Four of these clamp a servo motor's rear housing and aluminium casing to its front flange. Measured from the flange's joint face, the M4 thread in the die-cast flange goes 7.3 mm down, and the head's seat in the rear housing is 133.8 mm up, at the bottom of a counterbore 7.5 mm wide and 31 mm deep. The holes between are 4.5 mm. Each bolt must keep at least 900 N of clamp, which covers 18 Nm of motor torque by friction and a 270 N pull from shaft load. The whole joint warms by 80 K. 20,000 a year.

M4 cap screws in the standard range end far short of this length, so I have the bolt made: headed from 23MnB4 wire, thread rolled, hardened to class 8.8 and zinc plated. At 20,000 a year heading wastes almost no steel.

It is 140 mm under the head, which puts 6.2 mm of thread, 1.5 diameters, into the soft casting and stays clear of the hole's end. Only the last 14 mm is threaded. The shank stays at the rolling blank's 3.55 mm.

Tightened to 1.8 Nm it pulls about 2,250 N. When hot, the aluminium outgrows it by 133.8 × 11e-6 × 80 = 0.12 mm, which adds at most 1,800 N. That makes 460 MPa in the thread, against a yield of 640. The slim shank keeps this rise small; its length makes no difference, since the aluminium's growth rises with it. The head is 7 mm across with a 3 mm hexagon socket, so it and its key go down the counterbore.

The part in build123d (millimetres):

```python
"""Tie bolt. The underside of its head is at z = 0 and its thread points down; the flange's joint face lies at z = -133.8."""

from build123d import *

TIE_L = 140
TIE_SHANK, TIE_ROLLED, TIE_SOCKET = 3.55, 14, 2.2  # the shank keeps the size of the thread's blank
CAP_HEADS = {3: (5.5, 2.5), 4: (7, 3), 5: (8.5, 4)}  # ISO 4762: head and key


def half_section(*points):
    """The half section of a round piece through (radius, z); a third number rounds that corner."""
    with BuildSketch(Plane.XZ) as section:
        Polygon(*[p[:2] for p in points], align=None)
        for r, z, radius in (p for p in points if len(p) == 3):
            fillet(section.vertices().sort_by_distance((r, z, 0))[0], radius)
    return section.sketch


def tie_head():
    """The head of the tie bolt, as that of an ISO 4762 M4 screw."""
    r = CAP_HEADS[4][0] / 2
    return (TIE_SHANK / 2, 0), (r, 0), (r, 3.6), (r - 0.4, 4), (0, 4)


def shank_points(d, length):
    tip = 0.12 * d
    return (0, -length), (d / 2 - tip, -length), (d / 2, tip - length), (d / 2, 0)


with BuildPart() as bolt:
    revolve(half_section(*shank_points(4, TIE_L)[:-1], (2, TIE_ROLLED - TIE_L), (TIE_SHANK / 2, TIE_ROLLED - TIE_L), *tie_head()), Axis.Z)
    with BuildSketch(Plane.XY.offset(4)):
        RegularPolygon(CAP_HEADS[4][1] / 2, 6, major_radius=False)
    extrude(amount=-TIE_SOCKET, mode=Mode.SUBTRACT)

result = bolt.part
```
